This is the stationary magnetic core of a small three-phase motor that drives a vacuum pump's levitated shaft at 50,000 rpm.

- Datum: shaft axis and the core's mid-height
- Rotor: two-pole magnet 19.5 mm long, centred on the datum, in a sleeve 24.6 mm in diameter. Allow 0.5 T peak at the core's bore
- The shaft can move 0.125 mm sideways and must not touch
- The magnet sits in vacuum and sheds heat poorly, so field ripple must be small
- Torque 0.1 N m
- Winding heads stay within 45 mm diameter
- Outside: aluminium column, 62 mm bore, slid on at 150 °C. It must still grip at 120 °C
- Spacers press on both faces between 59 and 62 mm diameter
- Alignment rod: 3 mm, at 27.5 mm radius and 157.5°
- Leads from above pass outside 50 mm diameter at -45°, 0° and 45°
- 1,200 a year

At 50,000 rpm a two-pole magnet reverses the field 833 times a second in full cycles. Solid iron would overheat, so the core is stamped from thin NO20 sheet, bonded, then ground inside and out.

Six teeth, 7 mm wide, stand between the slots of the three phases. Bare teeth would leave openings about 6.5 mm wide at the bore, and the ripple from them would heat the magnet. Shoes 1 mm thick close each opening to 1.5 mm.

The 26 mm bore leaves 0.7 mm around the sleeve. The core is 18 mm high, slightly shorter than the magnet.

Slots end at 40 mm diameter and the lead notches start at 50 mm, which leaves a 5 mm yoke. It carries half the magnet's flux: 0.5 × 26/2/5 = 1.3 T, short of saturation.

The outside is 62.09 mm, 0.09 mm tight in the column. A rise of 100 K opens that by 62 × 11.6 × 10⁻⁶ × 100 = 0.07 mm, so some grip remains.

The model, in build123d:

```python
"""Motor core. Shoes nearly close the slots, whose ripple would heat the magnet.

The origin is on the shaft axis at the core's lower face, 9 mm below the datum at mid-height.
"""

from build123d import *

TIGHT = 0.09  # interference in the aluminium column, which heat opens by 0.07 at most
COLUMN_BORE = 62
MOTOR = (6, 7, 26, 40, 18)
SHOE_D = 28
SLOT_MOUTH = 1.5
NOTCH_R, NOTCH_W, NOTCH_STEP = 25, 8, 45  # ways for the leads
KEY_HOLE = 3.1
KEY_AT = (55, 1, 157.5)
UP = (Align.CENTER, Align.CENTER, Align.MIN)


def circle_of(bolts, z=0, under=False):
    d, count, start = bolts
    return [Pos(Z=z) * place * Rot(X=180 * under) for place in PolarLocations(d / 2, count, start).local_locations]


def ring(bore, d, height):
    with BuildPart() as piece:
        Cylinder(d / 2, height, align=UP)
        Hole(bore / 2)
    return piece.part


def notched_disc(bore, d):
    """Outline of the core, with the lead notches and the hole for the alignment rod."""
    with BuildSketch() as disc:
        Circle(d / 2)
        Circle(bore / 2, mode=Mode.SUBTRACT)
        with PolarLocations(NOTCH_R + NOTCH_W, 360 // NOTCH_STEP):
            RectangleRounded(2 * NOTCH_W, NOTCH_W, 1, mode=Mode.SUBTRACT)
        with Locations(*circle_of(KEY_AT)):
            Circle(KEY_HOLE / 2, mode=Mode.SUBTRACT)
    return disc.sketch


def slots(teeth, width, bore, d):
    with BuildSketch() as room:
        Circle(d / 2)
        Circle(bore / 2, mode=Mode.SUBTRACT)
        with PolarLocations(d / 2, teeth, 180 / teeth):
            Rectangle(d, width, mode=Mode.SUBTRACT)
    return room.sketch


def core(teeth, width, bore, slot_d, height, stock):
    with BuildPart() as stack:
        extrude(notched_disc(bore - stock, COLUMN_BORE + TIGHT + stock), height)
        extrude(slots(teeth, width, bore - stock, slot_d), height, mode=Mode.SUBTRACT)
    return stack.part


stock = 0

teeth, _, bore, _, height = MOTOR
with BuildPart() as stack:
    add(core(*MOTOR, stock))
    add(ring(bore - stock, SHOE_D, height))
    with PolarLocations(bore / 2, teeth):
        Box(2 * (SHOE_D - bore), SLOT_MOUTH, height, align=UP, mode=Mode.SUBTRACT)

result = stack.part
```
